A plate stays screwed under the camera and latches onto a rover's camera mount. Its underside, centred, is the datum.

The mount's deck is flat and 46 mm wide in x. A fixed lip, 4.5 mm high, meets the plate at y = 21 and leans inward at 30 degrees from vertical. Opposite, a cam 3 mm high with the same lean meets it at y = -21. Between heights of 3 and 9 mm the cam's arm reaches in over that edge, as far as y = -19.3. A 3 mm peg stands 2 mm out of the deck at x = 17, y = 0, to stop sideways sliding. The plate must fit either way round, and slide under the lip as it is hooked in.

The camera screw is 6.35 mm thick. Its head, 18 mm across and 4 mm high with its folding ring, may not touch the deck. The camera weighs up to 4 kg and may hang sideways. Plan for 200 a year, used outdoors.

Both long edges get the same 30 degree bevel, so either can go under the lip or the cam. The plate is 42 mm long at the bottom and narrows to 36.2 mm at 5 mm height, just above the lip. From there the sides rise straight to 9 mm and stay clear of the cam's arm.

The thickness comes from the screw. A recess 20 mm wide and 5 mm deep swallows the 4 mm head with 1 mm to spare over the deck, and 4 mm of metal remains for the head to pull on.

Two slots, at x = ±17, accept the peg whichever way the plate is turned. They are 3.4 mm wide, so the plate can shift sideways only by 0.2 mm each way. They are 8 mm long in the other direction, which lets it slide under the lip.

It is milled from 6061-T6 aluminium, first top and bevels, then the underside, and anodised.

CAD program (CadQuery, mm):

```python
"""Plate."""

from math import radians, tan
import cadquery as cq

M6 = 6.6
BEVEL = 30
PLATE_W = 52
PLATE_L = 42
PLATE_T = 9
PLATE_BEVEL = 5
PLATE_RECESS = 20
RECESS_DEPTH = 5
PEG_X = 17
PEG_SLOT = (3.4, 8, 2.5)
SLOPE = tan(radians(BEVEL))

PLATE_TOP = PLATE_L - 2 * PLATE_BEVEL * SLOPE

plate = (
    cq.Workplane("YZ")
    .polyline([
        (-PLATE_L / 2, 0),
        (PLATE_L / 2, 0),
        (PLATE_TOP / 2, PLATE_BEVEL),
        (PLATE_TOP / 2, PLATE_T),
        (-PLATE_TOP / 2, PLATE_T),
        (-PLATE_TOP / 2, PLATE_BEVEL),
    ])
    .close()
    .extrude(PLATE_W / 2, both=True)
    .faces("<Z")
    .workplane(origin=(0, 0, 0))
    .cboreHole(M6, PLATE_RECESS, RECESS_DEPTH)
    # the deck's peg keeps the plate from sliding out sideways, either way round
    .faces("<Z")
    .workplane(origin=(0, 0, 0))
    .rarray(2 * PEG_X, 1, 2, 1)
    .slot2D(PEG_SLOT[1], PEG_SLOT[0], 90)
    .cutBlind(-PEG_SLOT[2])
)

result = plate
```
